- Locks a brass contact inside a plastic shell, against pull and turning, and closes the holes that it passes through.
- Shell: Ø43.5 outside, with a Ø6.3 reamed hole straight across.
- Contact: Ø25.4, in the middle of the shell, with a Ø6.5 cross hole countersunk to Ø8 at both ends.
- The contact is live at 1,000 V, and hands touch the shell.
- Load: 1,000 N along the contact, shared by two shear planes.
- Driven in once with a hammer, on site; watertight afterwards.
- Must not stand out of the shell.
- 20,000 a year, plus spares for repairs.

A metal pin would bring 1,000 V to the hand, so it has to be plastic. Acetal is tough, takes up little water and turns cleanly. I turn it from rod because a moulded pin would have a flash line along the surface that seals.

At Ø6.4 it is 0.1 mm over the shell's hole, and that squeeze is the seal. It still slides through the contact's Ø6.5. A length of 43 mm leaves the middle of each end 0.25 mm below the shell's round surface, and its edge about flush. One end has a lead-in 1.5 mm long, down to Ø5, to find each hole in turn; the other has only a 0.3 mm chamfer, which leaves a broad face for the hammer.

In shear, 1,000 N gives 1,000 / (2 × 32.2) = 15.5 MPa, which it bears for a short time. Under a lasting pull I expect creep from about 400 N. That is the price of an insulating pin of this size.

CAD program (CadQuery, mm):

```python
"""Cotter pin."""

import cadquery as cq

TIGHT = 0.1  # interference of press fits in plastic
COTTER_SEAT = 6.3  # reamed tight on the pin, to seal
COTTER_D, COTTER_L = COTTER_SEAT + TIGHT, 43
COTTER_LEAD, COTTER_POINT = 1.5, 0.7  # lead-in

r, end = COTTER_D / 2, COTTER_L / 2
result = (
    cq.Workplane("XZ")
    .polyline([(0, -end), (r - COTTER_POINT, -end), (r, COTTER_LEAD - end), (r, end - 0.3), (r - 0.3, end), (0, end)])
    .close()
    .revolve(360, (0, 0, 0), (0, 1, 0))
)
```
